When a drone arm swings into a rail or the edge of a van's shelf, this bumper takes the knock for the aluminium box between the arm's two motors. From the point where the arm's axis meets the rotors' axis, x outward, the box ends in a flat face at x 46 that is 44 mm wide, runs back in two facets to its sides at x 26, y ±41, and has an M4 thread in each side at x 22, z 0; at its outer end the motors leave a space from z -43 to 50. They stand out past the box, to x 95 above and x 110 below, so a flat wall or door strikes them first, and only what fits between them gets to the box. Crews handle it roughly, in rain and sun, 8,000 are needed a year, and a broken one should come off with a hand key.

Blows call for something tough that can give a little before the casting feels them. PA6-GF30 does that, and at 8,000 a year a simple injection mould that draws along the arm pays.

The cap is a band that wraps the outer end and both facets. It is open above and below, since the motors cover those sides. Its wall is 2.2 mm, with raised shields to 3.8 mm on the end and on each facet, where it gets hit. Inside it stands 1 mm off the end face and 0.8 mm off the facets, so a light knock bends the nylon first. The cap reaches only x 51 and doesn't shield the motors: an arm that has met a wall or a door needs its motors checked before it flies.

It is at most 82 mm high and clears the lower motor's seat by about 4 mm. Both wings end in a thicker patch round the M4 screw, so the head bears on 3.8 mm. The two 4.5 mm screw holes lie across the draw and are drilled, which keeps slides out of the mould.

The model, in CadQuery:

```python
"""Mount cap. Bumper over the mount's outer end, with a raised shield on each facet."""

import cadquery as cq


def across_x(half):
    """An outline's corners with their mirror images across the x axis."""
    return half + [(x, -y) for x, y in half[::-1]]


def across_y(half):
    return half + [(-x, y) for x, y in half[::-1]]


CAP_SCREW_X, CAP_WALL, CAP_SHIELD, CAP_H = 22, 2.2, 3.8, 41


def cap_room(wall=0):
    line = [(5, 41.3 + wall), (27.2 + wall * 0.4, 41 + wall), (47 + wall, 22.2 + wall * 0.4)]
    return (
        cq.Workplane("XY")
        .polyline(across_x(line[::-1]))
        .close()
        .extrude(45, both=True)
        .edges("|Z and (not <X)")
        .fillet(1 + wall)
    )


def cap_height():
    return cq.Workplane("YZ", origin=(5, 0, 0)).rect(120, 2 * CAP_H).extrude(55, taper=1.5)


def cap_hem():
    """All that lies behind the cap's wings."""
    return (
        cq.Workplane("XZ")
        .polyline(across_x([(10, 22), (16, 30), (16, 200), (-100, 200)]))
        .close()
        .extrude(200, both=True)
    )


def shield(half):
    """A raised shield for a facet that faces +x."""
    return (
        cq.Workplane("YZ", origin=(CAP_WALL - 0.5, 0, 0))
        .polyline(across_x(across_y([(half, 25), (half - 7, 35)])))
        .close()
        .extrude(CAP_SHIELD - CAP_WALL + 0.5, taper=50)
    )


side_shields = cap_room(CAP_SHIELD).intersect(
    cq.Workplane("XZ")
    .polyline(across_x([(28, 22), (23, 30), (0, 30.5)]))
    .close()
    .extrude(60, both=True)
)

cap = cap_room(CAP_WALL).union(side_shields)
for x, y, heading, half in ((47, 0, 0, 20), (37, 31.5, 46.5, 13), (37, -31.5, -46.5, 13)):
    cap = cap.union(shield(half).rotate((0, 0, 0), (0, 0, 1), heading).translate((x, y, 0)))

cap = cap.cut(cap_room()).intersect(cap_height()).cut(cap_hem())

screw_holes = cq.Workplane("XZ").center(CAP_SCREW_X, 0).circle(4.5 / 2).extrude(60, both=True)

result = cap.cut(screw_holes)
```
